This short stationary axle supports the free end of a scrubbing roller. It stands on the inner face of a 3 mm plate that has a 6.6 mm hole for it, and carries a sealed 6001 ball bearing: bore 12 mm, width 8 mm, inner ring 17.1 mm outside. The bearing's nearer face must lie 15 mm from the plate, and the roller's hub leaves 10 mm free beyond the bearing. The load is 60 N across the axis, water and detergent are always near, and the plate with the stub comes off by hand at every roller change. Two go into each machine, 4,000 a year.

A round part with one accurate seat is a lathe job, and stainless 303 cuts freely and stands the water.

The seat is 12.01 mm, a light press in the bearing's bore, so the bearing stays on when the plate is taken off. It is 9 mm long: 8 mm for the bearing and 1 mm past it for the lead-in chamfer.

Behind it a 16 mm shoulder, 15 mm long, sets the distance to the plate. It is smaller than the inner ring's 17.1 mm, so it can't rub on the seal.

An M6 thread, 12 mm deep, takes a screw through the plate, and the 16 mm end face clamps flat against it. The bearing's middle is 19 mm from the plate: 60 × 19 = 1.1 N·m. Around the thread the section modulus is about 390 mm³, so the stress is only 3 MPa; the bearing and the screw set the size, not strength.

CAD program (build123d, mm):

```python
"""Idler stub. z = 0 is its free end, on the roller's side; the plate's inner face is at z = 24."""

import math
from build123d import *

X = Vector(1, 0, 0)
Y = Vector(0, 1, 0)
CUT = Mode.SUBTRACT


def point(axis, level, u, v):
    """A corner (u, v) of a sketch across that axis: (y, z) for X, (x, z) for Y, (x, y) for Z."""
    return Vector(level, u, v) if axis == X else Vector(u, level, v) if axis == Y else Vector(u, v, level)


def contour(axis, level, corners):
    """A closed outline through corners (u, v) or (u, v, radius)."""
    spots, runs, edges = [point(axis, level, *c[:2]) for c in corners], [], []
    for k, (here, corner) in enumerate(zip(spots, corners)):
        radius = corner[2] if len(corner) > 2 else 0
        back, on = (spots[k - 1] - here).normalized(), (spots[(k + 1) % len(spots)] - here).normalized()
        half = math.radians(back.get_angle(on)) / 2
        reach = radius / math.tan(half)
        runs.append((here + back * reach, radius and here + (back + on).normalized() * radius * (1 / math.sin(half) - 1), here + on * reach))
    for k, (start, middle, end) in enumerate(runs):
        if isinstance(middle, Vector):
            edges.append(Edge.make_three_point_arc(start, middle, end))
        if (end - runs[(k + 1) % len(runs)][0]).length > 1e-5:
            edges.append(Edge.make_line(end, runs[(k + 1) % len(runs)][0]))
    return Wire(edges)


def turned(profile, mode=Mode.ADD):
    """Revolves corners (radius, z) about Z."""
    return revolve(Face(contour(Y, 0, profile)), Axis.Z, mode=mode)


STUB_STEPS = ((12.01, 0, 9), (16, 9, 24))
LEAD_IN = 0.4


def stepped(steps, mode=Mode.ADD):
    """Revolves the steps of a shaft, or of a bore, with a lead-in at both ends."""
    lead = -LEAD_IN if mode == Mode.ADD else LEAD_IN
    (first, start, _), (last, _, end) = steps[0], steps[-1]
    flank = [(d / 2, z) for d, *span in steps for z in span][1:-1]
    turned([(0, start), (first / 2 + lead, start), (first / 2, start + LEAD_IN), *flank, (last / 2, end - LEAD_IN), (last / 2 + lead, end), (0, end)], mode)


STUB_THREAD = 12

with BuildPart() as stub:
    stepped(STUB_STEPS)  # seat for a 6001 bearing
    end = STUB_STEPS[-1][2]
    turned([(0, end), (3, end), (3, end - STUB_THREAD), (2.5, end - STUB_THREAD), (2.5, end - STUB_THREAD - 3), (0, end - STUB_THREAD - 4.5)], CUT)

result = stub.part
```
